Needed once a year: the back of a robot's battery box, which must let a hex key through to the screws on the far side. Those eight screws, M4 x 8, have heads 7.6 mm across and 2.2 mm high, which seat on the far wall's inner face, 31 mm from this wall's. From the middle of this wall's lower edge they sit 74 and 100 mm to each side, at heights of 9 and 35 mm, and they are put in after the box has been glued together. The box's 3 mm floor and two 3 mm end walls, 45 mm high, butt against this wall; the end walls' outer faces are 112 mm from the middle. Two lithium battery packs in soft foil are pressed against it with 5 N each, and each covers four of the holes.

The screws go in last, so the holes must pass the screws themselves and not only the key. At 8 mm they leave 0.2 mm round a 7.6 mm head. They don't guide the screw to its thread: when its head leaves the hole, its tip still has 31 − 8 − 2.2 = 20.8 mm to go to the far wall, so a dab of wax must hold it on the key.

The holes open straight onto the packs, and a key pushed in with the packs aboard can pierce a lithium cell and set it alight. A bare wall would give no hint of that, so "PACKS OUT FIRST" is engraved in its outer face amid each four holes, 0.3 mm deep in capitals about 3.6 mm high. Lift both packs out before a key goes in.

The wall is a plain rectangle, 224 x 45 mm, flush with the outer faces and tops of the end walls. Since the floor and ends only butt against it, it needs no slots, and its outside stays smooth but for the engraving.

I use 3 mm plywood, laser-cut so that the eight holes line up with the screws; the same laser engraves the warning. The packs push with 10 N together. The glued edges are about 218 × 3 mm along the floor and 2 × 45 × 3 mm at the ends, over 900 mm², so the joint sees about 0.01 MPa.

The model, in build123d:

```python
"""Box rear wall."""

from build123d import *

SIDES = (-1, 1)  # left, right
ON_EDGE = (Align.CENTER, Align.MIN)
CUT = Mode.SUBTRACT
PLY = 3
DECK_Z = 40
BOX_SCREW_X, BOX_SCREW_Z, BOX_SCREW_PITCH = 87, 66, 26
BOX_SCREWS = [(side * BOX_SCREW_X + i * BOX_SCREW_PITCH / 2, BOX_SCREW_Z + k * BOX_SCREW_PITCH / 2) for side in SIDES for i in SIDES for k in SIDES]
REST = (12, 38, 4)  # blocks that the box stands on: width, length, height
BOX_L = 224
BOX_H = 45
DRIVER_HOLE = 8
WARNING, LETTER_SIZE, WARNING_DEEP = "PACKS OUT FIRST", 5, 0.3  # a key can pierce a pack behind the holes
BOX_Z = DECK_Z + REST[2]


def holes(d, points):
    """Round holes in the open sketch."""
    with Locations(*points):
        Circle(d / 2, mode=CUT)


with BuildPart() as wall:
    with BuildSketch():
        Rectangle(BOX_L, BOX_H, align=ON_EDGE)
        holes(DRIVER_HOLE, [(x, z - BOX_Z) for x, z in BOX_SCREWS])  # a key reaches the front wall's screws
    extrude(amount=PLY)
    with BuildSketch(Plane.XY.offset(PLY)):  # the outer face
        with Locations(*[(side * BOX_SCREW_X, BOX_SCREW_Z - BOX_Z) for side in SIDES]):
            Text(WARNING, LETTER_SIZE)
    extrude(amount=-WARNING_DEEP, mode=CUT)

result = wall.part
```
